Two of these beams cross the belly of a drone and carry both retracting legs between them. Datum: the centreline, at the height of the leg pivots; x sideways, z up. The features repeat at plus and minus x.

A flat plate lies above, its underside at z = 10; it takes press nuts and dowels. The legs turn on 12 mm rails at x = 96, z = 0, which slide through the beams. Each crank turns in a bush of 12 mm outside diameter at x = 153, z = -16, and comes to rest on a 5 mm pin at x = 135.3, z = -26.5. A servo sits against the outer face, its M2.5 threads at x = 123 and 143, z = -24 and -8. Cables 2 mm thick cross at the middle.

In a 3 g landing, each beam takes 350 N at each crank, outward and 58 degrees up, and 265 N at each rail, inward and 45 degrees down. Payloads begin at z = -70. The same part should serve front and rear; 120 a year.

The two forces on each side nearly cancel: what is left is 110 N upward, which presses the beam on the plate. If one piece holds both rail and crank, the rest of the load never reaches a joint. So I run a single beam right across, 325 mm long and 6 mm thick, milled from 6061-T6.

The middle is a strip 21.5 mm high under the plate. The ends drop to enclose crank, stop and servo. About the end of the plate contact, at x = 130, the loads make 295 N x 23 mm + 187 N x 50 mm = 16 N m, which bends the strip to about 80 MPa at its screw holes.

All bores along y share one set-up, so the distance from pivot to crank holds. The rail gets 12.2 mm so that it slides through; the stop pin's hole is 4.98 for a press fit.

Four M3 screws pass up through the strip at x = ±45 and ±84, and 3 mm dowels at ±112 locate it. Both beams have the servo holes, so one part serves both places. A 9 mm hole at the middle passes the cables.

The part in CadQuery (millimetres):

```python
"""Retract beam."""

import math
import cadquery as cq

CLEAR = {2.5: 2.9, 3: 3.4, 4: 4.5}
DOWEL_D = 3
DOWEL_L = 8
LEAD_IN = 0.3
TIGHT = 0.02
PLATE_T = 2
HUB_Z = 495
BELLY_Z = HUB_Z - PLATE_T
LEAD_HOLE_D = 9
RAIL_D = 12
LEG_RAIL = (96, 483)
LEG_SPLAY = 21
LINK_PIN = (-24.5, -85)
BEAM_T = 6
BEAM_LOW = 471.5
RAIL_SEAT_D = RAIL_D + 0.2
BEAM_SCREWS, BEAM_DOWEL, BEAM_WAY_Z = (45, 84), 112, (BEAM_LOW + BELLY_Z) / 2
SERVO_AXIS = (153, 467)
SERVO_SCREWS = [(x, z) for x in (-30, -10) for z in (-8, 8)]
CRANK_W = 11
OVER_CENTRE = 2
CRANK_BUSH_D = 12
CRANK_STOP_D = 5
CRANK_STOP_AT = 19


def polar(r, angle):
    return r * math.cos(math.radians(angle)), r * math.sin(math.radians(angle))


def turned(point, angle):
    c, s = polar(1, angle)
    return point[0] * c - point[1] * s, point[0] * s + point[1] * c


def both_sides(half):
    """An outline from its right half."""
    return [*half, *[(-p[0], *p[1:]) for p in reversed(half)]]


def on_leg(point):
    """Where a point of the right leg lies, as x and z."""
    x, z = turned(point, LEG_SPLAY)
    return LEG_RAIL[0] + x, LEG_RAIL[1] + z


def bearing_to(a, b):
    return math.degrees(math.atan2(b[1] - a[1], b[0] - a[0]))


LINK_FOOT = on_leg(LINK_PIN)
CRANK_ANGLE = bearing_to(SERVO_AXIS, LINK_FOOT) - OVER_CENTRE
CRANK_STOP = tuple(s + d for s, d in zip(SERVO_AXIS, turned((CRANK_STOP_AT, -(CRANK_W + CRANK_STOP_D) / 2), CRANK_ANGLE)))

half = [(104, BEAM_LOW, 8), (118, 455, 5), (134, 449, 5), (162.5, 459, 9), (162.5, 482, 9), (140, 482, 8), (130, BELLY_Z)]
corners = both_sides([(x, z - LEG_RAIL[1], *r) for x, z, *r in half])  # z = 0 at the legs' pivots


def at(side, point):
    return side * point[0], point[1] - LEG_RAIL[1]


beam = (
    cq.Workplane("XZ", origin=(0, -BEAM_T / 2, 0))
    .polyline([c[:2] for c in corners])
    .close()
    .extrude(-BEAM_T)
)

# Bores with a lead-in at both ends
for point, d in ((LEG_RAIL, RAIL_SEAT_D), (SERVO_AXIS, CRANK_BUSH_D), (CRANK_STOP, CRANK_STOP_D - TIGHT)):
    beam = beam.pushPoints([at(side, point) for side in (-1, 1)]).hole(d)
beam = beam.edges("%CIRCLE").chamfer(LEAD_IN)

# Rounded corners of the outline
for x, z, *r in corners:
    if r:
        beam = beam.edges("|Y").edges(cq.selectors.NearestToPointSelector((x, 0, z))).fillet(r[0])

# Lead hole and servo screws
beam = (
    beam.pushPoints([at(1, (0, BEAM_WAY_Z))])
    .hole(LEAD_HOLE_D)
    .pushPoints([at(side, (SERVO_AXIS[0] + x, SERVO_AXIS[1] + z)) for side in (-1, 1) for x, z in SERVO_SCREWS])
    .hole(CLEAR[2.5])
)

# Screws and dowels from the top
beam = (
    beam.copyWorkplane(cq.Workplane("XY", origin=(0, 0, BELLY_Z - LEG_RAIL[1])))
    .pushPoints([(side * x, 0) for side in (-1, 1) for x in BEAM_SCREWS])
    .hole(CLEAR[3])
    .pushPoints([(-BEAM_DOWEL, 0), (BEAM_DOWEL, 0)])
    .hole(DOWEL_D - TIGHT, DOWEL_L - PLATE_T)
)

result = beam
```
